One end of an aluminium rack-strip housing has to be closed where the feed cord enters. Datum: middle of the 52 × 53 end; x across, y toward the face, z inward.

- Inside the housing: sides at x = ±24.2, face at y = 24.7, back at y = -24.7. Two lips run to the very end, at |x| = 21.05 to 24.05 and y = 0.5 to 15.5.
- M3 screws enter at z = 8: one through the face at x = 0, two through the sides at y = -11.5.
- An M16 cord gland sits inside with its axis at y = 4.8, on a 20 mm washer.
- Its nut is a disc centred on y = 0.8, 34 across and 4 thick, narrowing inward at 45° to 27.4. It must lie flush with the outside.
- 100 N pull on the cord.
- The cap is part of the earthed case.

Yearly number: 20,000.

The cord's pull reaches the cap through the gland's washer, so I use 1.8 mm galvanised steel DX51D, pressed in a progressive die and powder coated.

The disc's seat is embossed 4 mm deep. It is 36 wide at the outside and narrows at 45° to a flat of 28. The 16.5 mm gland hole lies 4 mm off the seat's centre and still has 1.75 mm of flat beside it. The washer ends where the flat ends. The hole is drilled after embossing, so the forming can't pull it oval.

The plate is 40.1 wide between the housing's lips, which leaves 2 mm beside the emboss.

Three flanges, 14 deep, carry the screws. Each has a drawn collar that makes 3.1 mm of M3 thread, about six turns, where the bare sheet would give fewer than four.

Powder insulates, so the three threads are masked before coating. The screws earth the cap through them, with toothed washers under their heads in the housing's bare countersinks.

CAD program (CadQuery, mm):

```python
"""Cord cap."""

import math

import cadquery as cq

WIDTH = 52
DEPTH = 53
WALL = 1.8
LIP_T = 3
LIP_FROM = 11
PLAY = 0.15
INSIDE = WIDTH / 2 - WALL
LIP_OUT = INSIDE - PLAY
LIP_IN = LIP_OUT - LIP_T
CAP_SCREW_IN, CAP_SCREW_Z = 8, -38
M3 = 3
CAP_T, CAP_R, CAP_FLANGE, COLLAR_H = 1.8, 1.5, 14, 1.3  # thickness, flanges and collars
CAP_TOP, CAP_SIDE = DEPTH / 2 - WALL, LIP_OUT
CAP_GAP = 0.3
CAP_TAB_Y, CAP_TAB_W = DEPTH / 2 + CAP_SCREW_Z, 23.4
DISC_D, DISC_T, DISC_Y = 36, 4, 0.8
GLAND_HOLE = 16.5
CORD_Y = 4.8


def mirrored(half):
    return half + [(-y, z, r) for y, z, r in reversed(half)]


def rounded(corners, thickness):
    """A plate through (x, y, radius) corners."""
    plate = cq.Workplane("XY").polyline([c[:2] for c in corners]).close().extrude(thickness)
    for x, y, r in corners:
        if r:
            plate = plate.edges(cq.selectors.NearestToPointSelector((x, y, thickness / 2))).fillet(r)
    return plate


def cap_outline(top, side):
    """The cap's plate, notched round the cover's lips, out to y = top and x = side at its flanges."""
    ear, waist, lip = INSIDE - CAP_GAP, LIP_IN - 1, DEPTH / 2 - LIP_FROM + CAP_GAP
    tab_from, tab_to, foot = CAP_TAB_Y + CAP_TAB_W / 2, CAP_TAB_Y - CAP_TAB_W / 2, CAP_GAP - CAP_TOP
    return mirrored([(ear, top, 0), (ear, lip, 0.6), (waist, lip, 0.6), (waist, tab_from, 0.6),
                     (side, tab_from, 0), (side, tab_to, 0), (waist, tab_to, 0.6), (waist, foot, 0.5)])


def cap_flange(width):
    """A flange with its outside on y = 0 and a collar tapped M3."""
    bend = CAP_R + CAP_T  # outer radius, centred on (-bend, bend)
    s = math.sqrt(0.5)
    flange = (
        cq.Workplane("YZ")
        .moveTo(-bend, 0)
        .threePointArc((-bend + bend * s, bend - bend * s), (0, bend))
        .lineTo(0, CAP_FLANGE)
        .lineTo(-CAP_T, CAP_FLANGE)
        .lineTo(-CAP_T, bend)
        .threePointArc((-bend + CAP_R * s, bend - CAP_R * s), (-bend, CAP_T))
        .close()
        .extrude(width / 2, both=True)
        .edges("|Y and >Z")
        .fillet(2)
    )
    screw = cq.Workplane("XZ", origin=(0, 0, CAP_SCREW_IN))
    collar = screw.circle((M3 + CAP_T) / 2).extrude(CAP_T + COLLAR_H)
    tapping = screw.circle(M3 / 2).extrude(CAP_T + COLLAR_H)
    return flange.union(collar).cut(tapping)


def make_end_cap():
    cap = rounded(cap_outline(CAP_TOP - CAP_R - CAP_T, CAP_SIDE - CAP_R - CAP_T), CAP_T)
    cap = cap.union(cap_flange(2 * (INSIDE - CAP_GAP)).translate((0, CAP_TOP, 0)))
    tab = cap_flange(CAP_TAB_W)
    for side in (1, -1):
        cap = cap.union(
            tab.rotate((0, 0, 0), (0, 0, 1), -90 * side).translate((side * CAP_SIDE, CAP_TAB_Y, 0))
        )
    return cap


# embossed seat of the disc
seat = cq.Workplane(
    obj=cq.Solid.makeCone(DISC_D / 2, DISC_D / 2 - DISC_T, DISC_T, pnt=cq.Vector(0, DISC_Y, 0))
)
gland = cq.Workplane("XY", origin=(0, CORD_Y, 0)).circle(GLAND_HOLE / 2).extrude(DISC_T + CAP_T)

result = make_end_cap().union(seat.translate((0, 0, CAP_T))).cut(seat).cut(gland)
```
